- Job: one of two level rails on which a bridge rolls to and fro under a drone's landing deck.
- Datum: the rail's middle, on its axis; y along it.
- Supports: two arms, 20 mm wide, under it at y = ±197.5, top face 10 mm below the axis, each with an M5 screw coming up. Belt pulleys stand in the rail's line, from y = −214 in front and from y = 227 behind.
- Rollers: acetal V-wheels, 23.9 mm across, axles vertical, 20 mm to each side of the axis (one small wheel at 15.9). They sit up to 20 mm before and behind the bridge's middle, which can travel ±175 mm.
- A 6 mm wide belt runs along it, centred over the axis; its lower strand lies 6.5 to 7.1 mm above the axis.
- Under one of the two rails hang limit switches, at y = ±110.
- Load: 16 N in mid-span; sag under 0.1 mm.
- 10 a year.

V-wheels, a sunken belt and screws from below all ask for grooves on four sides. 20 x 20 V-slot profile in 6063-T6 has them, and serves as guide and structure at once. A separate ball rail would add cost and still need a support.

The outermost wheel axles stand at ±195 mm. I saw the rail to 410 mm, so each end runs 10 mm past them, and the front one stops 9 mm short of its pulley.

The belt's lower strand lies in the top slot, which is 6.25 mm deep; that leaves 2.7 mm beneath it. The bottom slot takes M5 nuts for the supports and can hold the switches anywhere, so the rail needs no cross holes.

With a second moment of about 6,800 mm⁴, 16 N over 395 mm gives 16 x 395³ / (48 x 69,000 x 6,800) = 0.04 mm. Black anodising gives the wheels a hard track.

The model, in CadQuery:

```python
"""Y rail. The origin is on the axis at the front end, the brief's y = -205; z runs along the rail to the rear, and x points up."""

import cadquery as cq

m5_core = 4.2
profile, profile_r = 20, 1.5
slot_mouth, slot_w, slot_lip, slot_inside, slot_wall, slot_depth = 9.2, 6.2, 1.8, 11, 3.45, 6.25
half = profile / 2
y_rail_l = 410


def profile_bar(length):
    bar = (
        cq.Workplane("XY")
        .rect(profile, profile)
        .extrude(length)
        .edges("|Z")
        .fillet(profile_r)
        .faces(">Z")
        .workplane()
        .hole(m5_core)
    )
    face = [(half, -slot_mouth / 2), (half - (slot_mouth - slot_w) / 2, -slot_w / 2), (half - slot_lip, -slot_w / 2), (half - slot_lip, -slot_inside / 2),
            (half - slot_wall, -slot_inside / 2), (half - slot_depth, -slot_inside / 2 + slot_depth - slot_wall)]
    face += [(u, -v) for u, v in face[::-1]]
    slot = cq.Workplane("XY").polyline(face).close().extrude(length)
    for i in range(4):
        bar = bar.cut(slot.rotate((0, 0, 0), (0, 0, 1), 90 * i))
    return bar


result = profile_bar(y_rail_l)
```
